We need the piece that closes the lower side of a pool cleaner's tray and gives the owner a grip for tipping out the dirt. There are two per cleaner, 100,000 a year.

Measure from the tray's vertical axis and the pool floor. The tray offers two round bosses, 6.4 mm across, facing down at height 30, on radius 155.5 and 20° apart; each takes a 2.9 mm thread-forming screw from below. Behind you the basin's wall stands at radius 160.8 at height 34 and 161.2 at height 52. From the foot of that wall the basin's underside slopes down inward, to height 30.3 at radius 151.5. Latch lugs hang outside, from radius 165 outward, down to height 45.6. 

A tray full of wet dirt weighs some 40 N, shared by two hands. Expect chlorinated water, sun and scrapes.

The grip has to carry 20 N and fit between the basin's wall and the latch lugs. An L-section does both. Its foot, 2 mm thick and about 13 mm wide, lies under the two bosses, so lifting fingers press it against them and spare the screws.

The upright wall reaches height 52. It is 2.3 mm thick at the foot and 1.75 mm at the top. There it stands about 0.3 mm off the basin, which backs it when it is knocked, and 1.8 mm inside the lugs. At the bottom the foot projects 1.1 mm beyond the wall, an edge for wet fingertips.

The piece covers 35° of the rim, about 100 mm, with its ends rounded. I mould it in ASA, which stands sun. All faces draw upward from the underside, so the mould needs no slide, and a 1 mm radius fills the inside corner.

The part in FreeCAD (millimetres):

```python
"""Skirt. Side fender, and the grip by which the tray is held to tip it out."""

import math
import FreeCAD as App
import Part
from FreeCAD import Vector

THIN_WALL = 2
THIN_ROOT = THIN_WALL / 2
DRAFT = 1
SCREW_HOLE = 3.2
SKIRT_FROM, SKIRT_TO, SKIRT_SCREWS = 217, 252, (224, 244)
SKIRT_R, SKIRT_LOW, SKIRT_TOP, SKIRT_SEAT, SKIRT_SCREW_R = 161.4, 28, 52, 30, 155.5


def tan(angle):
    return math.tan(math.radians(angle))


def polar(radius, angle, z=0):
    return Vector(radius * math.cos(math.radians(angle)), radius * math.sin(math.radians(angle)), z)


def section(r, z):
    """A point in radius and height."""
    return Vector(r, 0, z)


def sector(r0, r1, a0, a1, radius, z, inset=0):
    """A sector at height z with rounded outer corners, its sides and rim moved in by the inset."""
    turn = math.degrees(math.asin(radius / (r1 - radius)))

    def side(angle, sign):
        centre = polar(r1 - radius, angle + sign * turn, z)
        return (
            polar(r0, angle, z) + polar(inset, angle + sign * 90),
            centre + polar(radius - inset, angle - sign * 90),
            centre + polar(radius - inset, angle + sign * (turn - 90) / 2),
            centre + polar(radius - inset, angle + sign * turn),
        )

    p, q = side(a0, 1), side(a1, -1)
    return Part.Wire([
        Part.LineSegment(p[0], p[1]).toShape(),
        Part.Arc(p[1], p[2], p[3]).toShape(),
        Part.Arc(p[3], polar(r1 - inset, (a0 + a1) / 2, z), q[3]).toShape(),
        Part.Arc(q[3], q[2], q[1]).toShape(),
        Part.LineSegment(q[1], q[0]).toShape(),
        Part.LineSegment(q[0], p[0]).toShape(),
    ])


outer, flange = SKIRT_R + THIN_WALL, SKIRT_SCREW_R - 4

# the plan, narrowing upward by the draft
plan = (flange - 5, outer + 1.7, SKIRT_FROM, SKIRT_TO, 4)
top = SKIRT_TOP + 1
tapered = Part.makeLoft([sector(*plan, SKIRT_LOW), sector(*plan, top, (top - SKIRT_LOW) * tan(DRAFT))], True, True)

# the section, turned about the Z axis
lip = section(outer + 1.1, SKIRT_LOW + 1)
wall = section(outer + 0.1, SKIRT_LOW + 5)
profile = Part.Wire(
    Part.makePolygon([section(flange, SKIRT_LOW), section(outer + 1.2, SKIRT_LOW), lip]).Edges
    + [Part.Arc(lip, section(outer + 0.4, SKIRT_LOW + 2.2), wall).toShape()]
    + Part.makePolygon([
        wall,
        section(outer - 0.15, SKIRT_TOP),
        section(SKIRT_R + 0.1, SKIRT_TOP),
        section(SKIRT_R - 0.2, SKIRT_SEAT),
        section(flange, SKIRT_SEAT),
        section(flange, SKIRT_LOW),
    ]).Edges
)
skirt = Part.Face(profile).revolve(Vector(0, 0, 0), Vector(0, 0, 1), 360)
root = [e for e in skirt.Edges if isinstance(e.Curve, Part.Circle) and abs(e.Curve.Radius - (SKIRT_R - 0.2)) < 1e-4]
skirt = skirt.makeFillet(THIN_ROOT, root)

skirt = skirt.common(tapered)
holes = [Part.makeCylinder(SCREW_HOLE / 2, SKIRT_SEAT - SKIRT_LOW, polar(SKIRT_SCREW_R, angle, SKIRT_LOW)) for angle in SKIRT_SCREWS]
skirt = skirt.cut(holes)

result = skirt.removeSplitter()
Part.show(result)
```
